- Sits between three battery cells and the circuit board above them, in a hand tool's plug-in pack. It keeps the cells' upper ends apart and carries the board.
- Datum: the cells' top ends, at the centre of their triangle; the third cell points to +x, up is plus.
- Cells: 18.4 mm across, pitch 18.6 mm. Welded straps on top reach +0.3.
- Board: 1.6 mm thick, underside at +1.8, with 1.8 mm holes at (3, 5.5) and (-10.5, -6.5). It may not shift or lift.
- Wires: six, up to 2.4 mm thick, rise through the gaps between neighbouring cells and the pack's wall, about 12.4 mm from the centre at 180° and ±60°.
- Pack wall: 9.3 mm from the cells' centres. Three stops on it reach over the board's rim, with their lower ends at +3.4, and foam under the cells presses the stack up against them.
- Unplugging pulls the board up with about 8 N.
- Live parts on both sides; flame-retardant, up to 70 °C.
- Annual need: 50,000.

Between bare straps and a live board the spacer must insulate and not feed a flame. PC-ABS V0 does both, and it softens cleanly for heat-staking.

The space from +0.3 to +1.8 sets a plate 1.5 mm thick. Its outline is a rounded triangle 8.7 mm from the cells' centres, which leaves 0.6 mm to the pack's wall. Three bays of 4.5 mm radius let the wires pass.

The gap between three touching-close cans is 3.1 mm across. A pin 3 mm thick at its root, 2.8 mm at the tip and 8 mm long fills it and keeps the cans apart.

Screws would put metal near the tracks, so two pegs hold the board. They are moulded straight, 1.6 mm thick and 2.4 mm proud of the board. Heat then forms each into a head 3.2 mm across and 0.6 mm high, which has the same 4.8 mm³. Two pegs 18 mm apart also stop the board from turning. They tie it only to the spacer, which lies loose on the cells, so the 8 N of unplugging goes into the pack's three stops over the board.

CAD program (FreeCAD, mm):

```python
"""Cell spacer. It lies on the cells' straps, parts the cells' upper ends and carries the board. z = 0 is the plate's underside, 0.3 above the cells' top ends. head: across and high, of each peg above the board, as staked."""

import math
import FreeCAD as App
import Part
from FreeCAD import Vector

CELL_PITCH = 18.6
CELLS = [Vector(CELL_PITCH / math.sqrt(3) * math.cos(a), CELL_PITCH / math.sqrt(3) * math.sin(a), 0) for a in map(math.radians, (120, -120, 0))]
CELL_PIN = (1.5, 1.4, 8)
SPACER_T = 1.5
BOARD_T = 1.6
BOARD_R = 9.2
PEGS = [(3, 5.5), (-10.5, -6.5)]
PEG_D = 1.6
PEG_HEAD = (3.2, 0.6)


def cell_hull(radius):
    """A rounded triangle about the three cells."""
    return Part.Face(Part.makePolygon(CELLS + CELLS[:1])).makeOffset2D(radius)


def wire_ways():
    """The middle of each gap between two cells and the pack's wall: at 180, -60 and 60 degrees."""
    ends = zip(CELLS, CELLS[1:] + CELLS[:1])
    return [(a + b) * 0.5 + (b - a).normalize().cross(Vector(0, 0, 7)) for a, b in ends]


head = PEG_HEAD

plate = cell_hull(BOARD_R - 0.5).extrude(Vector(0, 0, SPACER_T))
for p in wire_ways():
    plate = plate.cut(Part.makeCylinder(4.5, SPACER_T + 2, p - Vector(0, 0, 1)))
pin = Part.makeCone(*CELL_PIN, Vector(0, 0, 0), Vector(0, 0, -1))
pegs = [Part.makeCylinder(PEG_D / 2, BOARD_T, Vector(x, y, SPACER_T)) for x, y in PEGS]
heads = [Part.makeCylinder(head[0] / 2, head[1], Vector(x, y, SPACER_T + BOARD_T)) for x, y in PEGS]

result = plate.multiFuse([pin] + pegs + heads).removeSplitter()
Part.show(result)
```
